The sheet-steel skirt round a robot's base is lowered over the chassis and must be held to it at four places. We need 480 of these holders a year.

1. The skirt's wall is upright and 1.2 mm thick. Nothing may show on its outside.
2. The chassis's top is level, and its edge lies 2.8 mm inside the skirt's inner face.
3. At each place the chassis has an M5 thread, 15 mm in from the skirt's inner face. The screw's head is 9.5 mm across, and it is driven from above.
4. The skirt is bent and welded sheet, so the threads may be off by half a millimetre.
5. A push of 100 N on the bumper may fall on one holder. It acts inward, 18 mm below the chassis's top.
6. The floor is mopped wet.

A plain angle does this job: one leg spot-welded flat to the skirt's inside, the other lying on the chassis. Spot welds need no hole in the skirt and are ground or painted over. I cut it from 2 mm DC01 sheet and bend it once; it is powder-coated together with the skirt.

It is 30 mm wide, and both legs are 24 mm long. The foot reaches 9 mm past the screw's centre, so the whole head bears on it, and the upright leg leaves room for the driver.

The push acts 18 mm below the foot and tries to bend the angle. It does so most at the root of the upright leg, where the bend ends 4 mm above the chassis's top. That gives 100 × 22 / 20 = 110 MPa in a section of 30 × 2 mm, under the 140 MPa at which the softest DC01 yields.

The hole is 6.6 mm for an M5 screw. It takes up 0.8 mm of error in any direction.

CAD program (build123d, mm):

```python
"""Skirt lug. Its origin lies on the skirt's inner face, level with the chassis's top and in the middle of the lug's width; y points up, and z outward through the skirt."""

from build123d import *

LUG = (30, 24)
LUG_T = 2
LUG_HOLE = 15
WIDE = {3: 4, 4: 5.5, 5: 6.6, 8: 10}
X, Y, Z = Vector(1, 0, 0), Vector(0, 1, 0), Vector(0, 0, 1)


def facing(at, way, across=None):
    """A place whose z points along way; its x is square to the program's z."""
    way = Vector(way).normalized()
    return Plane(at, across or (Z.cross(way) if abs(way.Z) < 0.999 else X), way).location


def shifted(points, by, closed=False):
    """A polyline moved to its left."""
    spots = [Vector(*p) for p in points]
    ends = spots[-1:] + spots + spots[:1] if closed else spots
    lefts = [Z.cross((b - a).normalized()) for a, b in zip(ends, ends[1:])]
    lefts = lefts if closed else [lefts[0], *lefts, lefts[-1]]
    return [tuple(p + (a + b) * (by / (1 + a.dot(b))))[:2] for p, a, b in zip(spots, lefts, lefts[1:])]


def bent(points, t, r):
    """The section of a sheet that lies left of a polyline, with the inside radius r at its bends."""
    other = shifted(points, t)
    with BuildSketch() as section:
        Polygon(*points, *other[::-1], align=None)
        for a, b, c, twin in zip(points, points[1:], points[2:], other[1:]):
            left = (Vector(*b) - Vector(*a)).cross(Vector(*c) - Vector(*b)).Z > 0
            for corner, radius in ((b, r + t * left), (twin, r + t * (not left))):
                fillet(section.vertices().sort_by_distance((*corner, 0))[0], radius)
    return section.sketch


with BuildPart() as lug:
    extrude(Plane.YZ * bent([(LUG[1], 0), (0, 0), (0, -LUG[1])], LUG_T, LUG_T), amount=LUG[0] / 2, both=True)
    with Locations(facing((0, LUG_T, -LUG_HOLE), Y)):
        Hole(WIDE[5] / 2, LUG_T)

result = lug.part
```
